Each drive wheel of our 45 kg indoor robot moves 10 mm up and down by itself. Please design the block that holds its fixed axle and slides on two upright rods.

Measured from the axle's centre:
- Axle: 17 mm, with a flat 7 mm below centre. A steel plate, 52 × 28, closes on it from below with two M6 screws at ±16 fore and aft.
- Rods: at ±44 fore and aft, in bought ball bushings 21 mm across and 57 long.
- Spring seat: 34 mm across, with a central M5 screw, its base 27.5 above.
- Rubber rings on the rods, their tops 4.5 below, must stop the block after 10 mm of droop.
- Room: 17 mm inboard and 18 outboard of the rods' plane. Below the bushings, the block passes a cut-out 64 long.

Loads: 180 N from the tyre, 47 mm outboard; 12 N m about the axle; 149 N from the spring. We need 2,000 a year.

The spring sits right over the axle, so its 149 N goes straight down through the middle of the block. The two barrels only guide.

They have to hold the tyre's tilt, 180 × 47 = 8.5 N m, and the motor's 12 N m. Both work along the bushings' length, so each barrel runs the full 57 mm. Its foot lies 5.5 above the axle and so meets the rubber ring after exactly 10 mm.

I mill it from 6061-T6 flat bar to 28 thick. That leaves 3.5 mm of wall round each 21 mm bore, and 3 and 4 mm of air at the sides. All of the outline is cut from one side. Both bores are reamed in one set-up, because their spacing decides whether the block slides freely.

The axle lies in a slot that is open below. The sole stands 0.5 mm above the axle's flat, so the plate grips the axle before it meets the block. The middle is 52 long and clears the cut-out by 6 mm at each end.

The model, in OpenSCAD:

```openscad
// Wheel carrier. It lies flat, with y upward and the axle along z.

$fn = 96;

SIDES = [1, -1];
CHASSIS_Z = 70;
CHASSIS_T = 5;
TYRE_D = 165;
AXLE_Z = TYRE_D / 2;
TRAVEL = 10;  // each wheel slides straight up and down by itself, so neither its drive force nor the other wheel changes its load
DROOP_RING = [24, 3];
CARRIER_W = 28;
CARRIER_BELLY = 26;
CARRIER_CORNER = 6;
SADDLE_Z = 110;
ROD_Y = 44;
BARREL_D = 21;  // bores for linear ball bushings LM12LUU
BARREL_L = 57;
BARREL_Z = CHASSIS_Z + CHASSIS_T + DROOP_RING[1] + TRAVEL;
CLAMP_SCREW = 16;
CLAMP_GAP = 0.5;
CLAMP_THREAD = 13;
SEAT_THREAD = 11;
INNER_BEARING = [17, 35, 10, 22.8];
AXLE_FLAT = 7;
EPS = 0.01;

function unit(v) = v / norm(v);

// The points of an arc of radius r that rounds the corner p between its neighbours.
function rounded(before, p, after, r) =
    let (
        a = unit(before - p),
        b = unit(after - p),
        half = acos(a * b) / 2,
        centre = p + unit(a + b) * r / sin(half),
        from = p + a * r / tan(half) - centre,
        to = p + b * r / tan(half) - centre,
        start = atan2(from[1], from[0]),
        sweep = (atan2(to[1], to[0]) - start + 540) % 360 - 180,
        steps = ceil($fn / 4)
    )
    [for (i = [0 : steps]) centre + r * [cos(start + sweep * i / steps), sin(start + sweep * i / steps)]];

// A face through corners [x, y, radius].
module outline(corners) {
    n = len(corners);
    points = [for (c = corners) [c[0], c[1]]];
    polygon([
        for (k = [0 : n - 1])
            each corners[k][2] > 0
                ? rounded(points[(k + n - 1) % n], points[k], points[(k + 1) % n], corners[k][2])
                : [points[k]]
    ]);
}

// The right half of an outline, and its image across the y axis.
function mirrored(corners) = concat(
    corners,
    [for (i = [len(corners) - 1 : -1 : 0]) [-corners[i][0], corners[i][1], corners[i][2]]]
);

// Upright holes from y0 to y1, at these x.
module holes(diameter, y0, y1, places = [0]) {
    for (x = places)
        translate([x, y0, 0])
            rotate([-90, 0, 0])
                cylinder(d = diameter, h = y1 - y0);
}

AXLE_R = INNER_BEARING[0] / 2;
// heights of the carrier, from its axle
SOLE = CLAMP_GAP - AXLE_FLAT;
BARREL_FOOT = BARREL_Z - AXLE_Z;
SADDLE = SADDLE_Z - AXLE_Z;
BARREL_TOP = BARREL_FOOT + BARREL_L;
BARREL_IN = ROD_Y - CARRIER_W / 2;
BARREL_OUT = ROD_Y + CARRIER_W / 2;
CARRIER_OUTLINE = mirrored([
    [AXLE_R, 0, 0],
    [AXLE_R, SOLE, 0.5],
    [CARRIER_BELLY, SOLE, 2],
    [CARRIER_BELLY, BARREL_FOOT, CARRIER_CORNER],
    [BARREL_OUT, BARREL_FOOT, 2],
    [BARREL_OUT, BARREL_TOP, 2],
    [BARREL_IN, BARREL_TOP, 2],
    [BARREL_IN, SADDLE, CARRIER_CORNER]
]);
CLAMP_PLACES = [for (s = SIDES) s * CLAMP_SCREW];
BARRELS = [for (s = SIDES) s * ROD_Y];

module carrier() {
    difference() {
        linear_extrude(height = CARRIER_W, center = true)
            difference() {
                outline(CARRIER_OUTLINE);
                circle(r = AXLE_R);
            }
        holes(BARREL_D, BARREL_FOOT - CARRIER_CORNER, BARREL_TOP + EPS, BARRELS);
        // lead-in for the bushings
        for (x = BARRELS)
            translate([x, BARREL_TOP - 0.5, 0])
                rotate([-90, 0, 0])
                    cylinder(r1 = BARREL_D / 2, r2 = BARREL_D / 2 + 0.5 + EPS, h = 0.5 + EPS);
        holes(6, SOLE - EPS, SOLE + CLAMP_THREAD, CLAMP_PLACES);
        holes(5, SADDLE - SEAT_THREAD, SADDLE + EPS);
    }
}

carrier();
```
